A drone's all-round radar needs a weather cap that its signal can pass through in every direction, including upward.

Work from the radar's seat, z = 0, on its upright axis. The radar's foot is a disc 8 mm high that tapers from 70.2 mm across at the seat to 69.9 mm at its top; the cap is to close on it, watertight. Above that stands a circuit board 58 mm wide and 16 mm thick, reaching z = 84 mm. Nothing may touch the board. The cap's rim stands on a plastic base 76 mm across.

The cap sees sun, rain, crop chemicals and the odd twig, but carries no other load. No metal, carbon or glass in the signal's path. It is never opened in the field. One per aircraft, 30,000 a year.

The signal sets the rules here: no filler and no metal, and a wall of even thickness all round. ASA without filler meets them and withstands sunlight without paint.

The cap is a plain round cup, 90 mm high, with 2 mm walls and a 2 mm top. It tapers by 1° so that it leaves the mould: 74.4 mm across at the rim and 71.2 mm at the top. A 3 mm radius rounds the upper edge.

Inside, the rim is 70.4 mm across. That leaves 0.1 mm all round the radar's foot for adhesive, which seals and holds without screws. The top's inner face is at 88 mm, 4 mm above the circuit board, and the board's corners clear the wall by more than 3 mm.

The melt enters at the middle of the top and flows evenly down, so no weld line crosses the side. Signal loss through the wall is to be tested.

The part in CadQuery (millimetres):

```python
"""Radome."""

import math
import cadquery as cq

RADAR_D = 73
RADAR_H = 90


def setback(radius, run, rise):
    """How far a fillet reaches from the corner of the flat top and a wall, and its run and drop along that wall."""
    lean = math.atan2(run, rise)
    reach = radius * math.tan((math.pi / 2 - lean) / 2)
    return reach, reach * math.sin(lean), reach * math.cos(lean)


r = RADAR_D / 2
outer, outer_run, outer_drop = setback(3, 1.6, RADAR_H)
inner, inner_run, inner_drop = setback(1, 1.6, RADAR_H - 2)

# A profile of (radius, z) corners, revolved about z.
radome = (
    cq.Workplane("XZ")
    .moveTo(r + 0.7, 0)
    .lineTo(r - 0.9 + outer_run, RADAR_H - outer_drop)
    .tangentArcPoint((r - 0.9 - outer, RADAR_H), relative=False)
    .lineTo(0, RADAR_H)
    .lineTo(0, RADAR_H - 2)
    .lineTo(r - 2.9 - inner, RADAR_H - 2)
    .tangentArcPoint((r - 2.9 + inner_run, RADAR_H - 2 - inner_drop), relative=False)
    .lineTo(r - 1.3, 0)
    .close()
    .revolve(360, (0, 0, 0), (0, 1, 0))
)

result = radome
```
